A robot carries wafers into a round vacuum reactor on graphite rings 226 mm wide. Between the reactor's wall and a bellows they pass through this part.

Measure x from the reactor's axis, at the middle height of the slit. The wall is 836 mm across outside, with an opening of 238 x 48 mm. Round it lies a cooling-water sleeve, 850 mm inside and 3 mm thick, which the part must pass through without a leak. The bellows begins at x = 703 mm, also with an opening of 238 x 48 mm. The sleeve's window and the bellows' end will be made to suit the part's outside, and so will a thin collar at the cabinet's wall, x = 622 mm.

Nitrogen comes from above in a 6.35 mm tube at x = 539 mm, to sweep the passage toward the reactor.

Outside is 1 bar; a safety factor of 2 is required. Quantity: 40 a year, two to a system.

Flat walls under vacuum are the difficulty. The passage is 238 mm wide, and air presses on its roof and floor. Taken as clamped at the sides, a 6 mm wall sees 0.101 x 238² / (2 x 6²) = 79 MPa. With 316L yielding at about 205 MPa that is a factor of 2.6. A 5 mm wall would see 114 MPa and miss the factor of 2.

So the part is a 250 x 60 mm rectangular tube with a 6 mm wall. 316L tube isn't stocked in that size, so two channels, each 250 x 30 mm outside, are milled from plate and welded together along the middle of both 60 mm sides. These seams bend almost as hard as the corners, and must go through the full 6 mm. The bore matches wall and bellows, and clears the ring by (238 - 226) / 2 = 6 mm a side.

The inner end is milled to a saddle of 836 mm diameter, which fits the reactor's wall. The tube is welded there and again where it leaves the sleeve, so water can run round it between the two.

A 6.5 mm hole in the roof lets in the nitrogen. The 6.35 mm tube slips in with 0.15 mm of play, flush with the roof's inside, and is welded all round on the outside. A 6.35 mm hole would leave it no play to enter.

The model, in OpenSCAD:

```openscad
// Slit tunnel.

$fn = 96;

TUBE = 40;
SKIN = 22;  // from a panel's face to the frame
QUARTER = 6.35;
CAB_IN = 680;
CAB_OUT = 1930;
CAB_MID = (CAB_IN + CAB_OUT) / 2;
CHAMBER_HALF = 480;
VALVE_T = 50;
VESSEL_D = 850;
VESSEL_BORE = 810;
VESSEL_WAIST = VESSEL_D - 14;
TUNNEL_BELLOWS_L = 60;
TUNNEL = [250, 60];
TUNNEL_WALL = 6;
TUNNEL_R = 9;
TUNNEL_FLANGE_T = 12;
TUNNEL_END = CAB_MID - CHAMBER_HALF - VALVE_T;
GAS_LINE_OUT = 18;
GAS_PANEL_T = 6;
LINE_V = CAB_IN + SKIN + TUBE + GAS_PANEL_T + GAS_LINE_OUT;

// A rounded bar along X, its size given in (y, z).
module pad(size, r, start, end) {
    translate([start, 0, 0])
        rotate([90, 0, 90])
            linear_extrude(end - start)
                offset(r)
                    square([size[0] - 2 * r, size[1] - 2 * r], center = true);
}

// Nitrogen enters its roof, and sweeps it toward the reactor.
module slit_tunnel() {
    difference() {
        pad(TUNNEL, TUNNEL_R, VESSEL_BORE / 2 - 10, TUNNEL_END - TUNNEL_FLANGE_T - TUNNEL_BELLOWS_L);
        pad([for (side = TUNNEL) side - 2 * TUNNEL_WALL], TUNNEL_R - TUNNEL_WALL, 0, TUNNEL_END);
        cylinder(h = 2 * TUNNEL[1], d = VESSEL_WAIST, center = true, $fn = 720);  // saddle
        translate([CAB_MID - LINE_V, 0, 0])
            cylinder(h = TUNNEL[1], d = QUARTER + 0.15);  // the tube slips in, and is welded
    }
}

slit_tunnel();
```
